The rear end of an air cylinder needs a closure that is also the piston's stop. Stations run forward from the housing's rear face.

- Seat: 26 mm bore up to 9.8, then a 30-degree cone down to the 25 mm cylinder.
- Retention: an internal ring, 1.2 mm thick, whose front face is at 2.7.
- Seal: a 23 x 1.5 O-ring.
- Piston: 24.4 mm in diameter, with an 11 mm pocket in its rear. Its rear face must stop at 10.5, with up to 247 N.
- Air enters through a 2 mm hole in the seat's wall at station 8. It must reach the seated piston however the closure is turned.
- Pressure is 0.6 MPa, about 320 N on the closure, at -10 to 60 °C.
- 6,000 a year.

Seal groove, air passages and stop fit into one moulded cup. Glass-filled PBT is stiff, takes up little water and so holds the stop's position.

The cup is 25.8 mm in diameter and 7.8 mm high, from the ring to the piston. Its end wall is 2.5 mm thick. A tapered rim follows the housing's cone with 0.3 mm of float and ends in a narrow land, which leaves most of the piston's face open to the air.

A waist 2.4 mm wide lies abreast of the air hole and carries the air all round, so the cap needs no set position. From there four notches, 3 mm wide, lead through the rim to the seated piston.

Slides form the waist and a rough gasket groove. That groove is then turned to 23.6 mm, because a parting line across the O-ring's seat would leak. It squeezes the cord by about a fifth. The gate sits in a 0.4 mm dimple, so its trimmed stub stays below the face.

The part in CadQuery (millimetres):

```python
"""Cap. Z = 0 is its outer face, at station 2.7; Z runs forward, toward the piston."""

from math import radians, tan
import cadquery as cq

ANODISE = 0.025
BORE_ROOM = ANODISE + 0.025
RECESS_D, RECESS_DEPTH = 26, 1.5  # centring recess, 26 H9, 26.025 as coated
CAP_SEAT_STATION, SEAL_RAMP = 9.8, 30  # the rear airway opens into the cap's seat, behind the cone that leads the piston seal in
PISTON_HOME = 10.5  # station of the piston's rear face, at its rear stop
RING_THICK = 1.2
CAP_STATION = RECESS_DEPTH + RING_THICK
CAP_D, CAP_WALL, CAP_FLOAT = 25.8, 2.5, 0.3  # it floats between the ring and the bore's cone
CAP_RIM_BORE, CAP_FILLET, DRAFT = 19, 0.7, 1.5
CAP_GROOVE = (23.6, 1, 2)
CAP_GROOVE_R = 0.5
CAP_WAIST = (22.8, 4, 2.4)  # takes the air round from the airway, however the cap is turned
CAP_STOP_BORE, CAP_STOP_BEVEL = 22, 1  # the rim ends in a narrow land, the piston's rear stop
CAP_NOTCHES, CAP_NOTCH_WIDTH, CAP_NOTCH_FLOOR = 4, 3, 4.6  # air gets under the seated piston
DIMPLE_D, DIMPLE_DEPTH = 3.4, 0.4


def cap_form():
    """The cap before its rim is notched."""
    height, slope = PISTON_HOME - CAP_STATION, tan(radians(SEAL_RAMP))
    ramp = CAP_SEAT_STATION - CAP_STATION + (RECESS_D + BORE_ROOM - CAP_D) / 2 / slope - CAP_FLOAT
    lean = (height - CAP_STOP_BEVEL - CAP_WALL) * tan(radians(DRAFT))
    cap = (
        cq.Workplane("XZ")
        .polyline([
            (0, DIMPLE_DEPTH), (DIMPLE_D / 2 - DIMPLE_DEPTH, DIMPLE_DEPTH), (DIMPLE_D / 2, 0),  # the gate lies sunk in a dimple, and is trimmed to its floor
            (CAP_D / 2, 0), (CAP_D / 2, ramp), (CAP_D / 2 - (height - ramp) * slope, height), (CAP_STOP_BORE / 2, height),
            (CAP_RIM_BORE / 2 + lean, height - CAP_STOP_BEVEL), (CAP_RIM_BORE / 2, CAP_WALL), (0, CAP_WALL)])
        .close()
        .revolve(360, (0, 0, 0), (0, 1, 0))
        .edges(cq.selectors.NearestToPointSelector((0, 0, CAP_WALL)))
        .fillet(CAP_FILLET)
    )
    for diameter, start, width in (CAP_GROOVE, CAP_WAIST):
        groove = (
            cq.Workplane("XY", origin=(0, 0, start))
            .circle(diameter)
            .circle(diameter / 2)
            .extrude(width)
            .edges("%CIRCLE")
            .fillet(CAP_GROOVE_R)
        )
        cap = cap.cut(groove)
    return cap


notch_height = PISTON_HOME - CAP_STATION
notch_foot = CAP_NOTCH_WIDTH / 2 - notch_height * tan(radians(2 * DRAFT))
notch = (
    cq.Workplane("XZ", origin=(0, 0, CAP_NOTCH_FLOOR))
    .polyline([
        (-notch_foot, 0), (notch_foot, 0),
        (CAP_NOTCH_WIDTH / 2, notch_height), (-CAP_NOTCH_WIDTH / 2, notch_height)])
    .close()
    .extrude(CAP_D)
    .edges("|Y")
    .fillet(CAP_FILLET)
)

cap = cap_form()
for k in range(CAP_NOTCHES):
    cap = cap.cut(notch.rotate((0, 0, 0), (0, 0, 1), k * 360 / CAP_NOTCHES))

result = cap
```
